Our robot's lidar has to look out over the collar on the roof, and it needs something to stand on. Datum: the top face of the cross member below it, which has four 3.4 mm holes on 48 × 36 mm.

The lidar's foot is 65 mm square with M3 threads in the same pattern. Its dome begins 40 mm above the foot, and the collar's top edge is 48.5 mm above the datum; the dome must clear that edge. A foam seal, 6 mm thick when free, lies on the lidar 32.5 mm above its foot and meets the collar's inside at 46.1 mm. It should be squeezed by a quarter to a half.

The roof's opening round it is 68 mm square. The lidar weighs under 0.3 kg and gives off 6.5 W, which should go into the cross member. 400 a year.

Two limits set the height. The dome clears the collar only if its foot is at least 48.5 − 40 = 8.5 mm up. The seal wants 3 to 4.5 mm of room, and that room is 46.1 − 32.5 = 13.6 mm less the height, so the height must lie between 9.1 and 10.6 mm.

Standard flat bar of 9.525 mm falls in between. It lifts the dome 1 mm over the edge and squeezes the foam by a third, and its faces need no machining. So the part is a length sawn from 63.5 mm wide 6061 bar and drilled in a jig.

Cut to 56 mm, it passes the 68 mm opening with room all round and still reaches 10 mm beyond the screws' centres. Four 3.4 mm holes let the screws run through into the lidar.

Solid aluminium between two flat faces also leads the heat down.

The part in build123d (millimetres):

```python
"""Lidar base."""

from build123d import *

FLAT_BAR = 9.525
CLEAR = {3: 3.4, 4: 4.5, 5: 5.5, 6: 6.6, 8: 9}
TIE_Z = 697
LIDAR_Z = TIE_Z + FLAT_BAR
LIDAR_BASE = (63.5, 56)
LIDAR_BOLTS = [(x, y) for x in (-24, 24) for y in (-18, 18)]  # Mid-360 foot
Z = Vector(0, 0, 1)
BASE = (Align.CENTER, Align.CENTER, Align.MIN)
CUT = Mode.SUBTRACT


def facing(at, way, across=None):
    """A place whose z axis points along way."""
    return Plane(at, x_dir=across, z_dir=way).location


def pegs(d, spots, way, length, mode=Mode.ADD):
    with Locations(*[facing(p, way) for p in spots]):
        Cylinder(d / 2, length, align=BASE, mode=mode)


def drill(d, spots, way, depth, lead_in=0):
    pegs(d, spots, way, depth, CUT)
    if lead_in:
        with Locations(*[facing(p, way) for p in spots]):
            Cone(d / 2 + lead_in, d / 2, lead_in, align=BASE, mode=CUT)


with BuildPart() as base:
    Box(*LIDAR_BASE, FLAT_BAR, align=BASE)
    drill(CLEAR[3], [(x, y, 0) for x, y in LIDAR_BOLTS], Z, LIDAR_Z - TIE_Z)

result = base.part
```
